This part carries the electrical and gas units in the bottom of a round benchtop curing unit. Positions are from the body's axis, x to the right and y to the rear, in mm.

- All units stand on one plane, 10 mm above the body's floor.
- Power supply, 0.52 kg: M3 threads in its base at x -129 and -69, y -54 and 24.
- Gas valve, 0.17 kg: M3 threads at x 86 and 104, y -35.
- Four columns with M4 threads at (±110, ±120), together carrying about 0.9 kg.
- M4 screws come up through the floor and the unit's feet at (±130, ±130).
- A 92 x 92 x 25 mm fan stands on the floor at the centre and must blow upward freely.
- Cables are to be tied down at (60, 60), (60, -40) and (45, -125).
- It must lift out through a round opening of 388 mm diameter.
- Room air of 15 to 35 °C; 60 needed yearly.

Everything here bolts to one plane, so a flat sheet is enough: 2 mm 5052, laser-cut in one pass with no bends and no tooling.

The sheet is 290 mm square. Its corners would reach 205 mm from the axis and catch in the 388 mm opening, so they are trimmed to a 192 mm radius, which leaves 2 mm at each corner.

A 95 mm square hole lets the fan stand through the sheet with 1.5 mm of room on each side, so the chassis lifts out while the fan stays bolted down.

At (±130, ±130), 7.1 mm holes take pressed-in M4 standoffs, 10 mm long. The foot screws enter these, so the same four screws hold feet and chassis. The sheet's underside then lies 8 mm above the floor, room for the screw heads under the columns, supply and valve.

Pairs of 3 x 8 mm slots, at 8 mm centres, take the cable ties without extra clips.

CAD program (FreeCAD, mm):

```python
"""Chassis."""

import FreeCAD as App
import Part
from FreeCAD import Vector


def corners(x, y):
    return [(-x, -y), (x, -y), (x, y), (-x, y)]


CLEAR = {3: 3.4, 4: 4.5, 5: 5.5}  # clearance holes
WALL = 2
FEET = corners(130, 130)
FAN_W = 92
RING_BORE_R = 194
STANDOFF_D = {3: 4.2, 4: 7.1}
CHASSIS_W = 290
CHASSIS_R = RING_BORE_R - 2
POSTS = corners(110, 120)
TIES, TIE_SLOT, TIE_SPAN = [(60, 60), (60, -40), (45, -125)], (3, 8), 8
SUPPLY_AT = (-99, -15)
SUPPLY_SCREWS = corners(30, 39)
VALVE_AT = (95, -35)
VALVE_SCREWS = [(-9, 0), (9, 0)]
UNIT_SCREWS = [(x + u, y + v) for (x, y), holes in ((SUPPLY_AT, SUPPLY_SCREWS), (VALVE_AT, VALVE_SCREWS)) for u, v in holes]


def tie_slot(x, y):
    w, l = TIE_SLOT
    r, h = w / 2, (l - w) / 2
    a, b = Vector(x + r, y - h, 0), Vector(x + r, y + h, 0)
    c, d = Vector(x - r, y + h, 0), Vector(x - r, y - h, 0)
    wire = Part.Wire([
        Part.LineSegment(a, b).toShape(),
        Part.Arc(b, Vector(x, y + l / 2, 0), c).toShape(),
        Part.LineSegment(c, d).toShape(),
        Part.Arc(d, Vector(x, y - l / 2, 0), a).toShape(),
    ])
    return Part.Face(wire).extrude(Vector(0, 0, WALL))


plate = Part.makeBox(CHASSIS_W, CHASSIS_W, WALL, Vector(-CHASSIS_W / 2, -CHASSIS_W / 2, 0))
plate = plate.common(Part.makeCylinder(CHASSIS_R, WALL))

w = FAN_W + 3
window = Part.makeBox(w, w, WALL, Vector(-w / 2, -w / 2, 0))
window = window.makeFillet(5, [e for e in window.Edges if e.BoundBox.ZLength > WALL / 2])

cuts = [window]
for x, y in TIES:
    for dx in (-TIE_SPAN / 2, TIE_SPAN / 2):
        cuts.append(tie_slot(x + dx, y))
for d, places in ((STANDOFF_D[4], FEET), (CLEAR[4], POSTS), (CLEAR[3], UNIT_SCREWS)):
    for x, y in places:
        cuts.append(Part.makeCylinder(d / 2, WALL, Vector(x, y, 0)))

result = plate.cut(cuts)
Part.show(result)
```
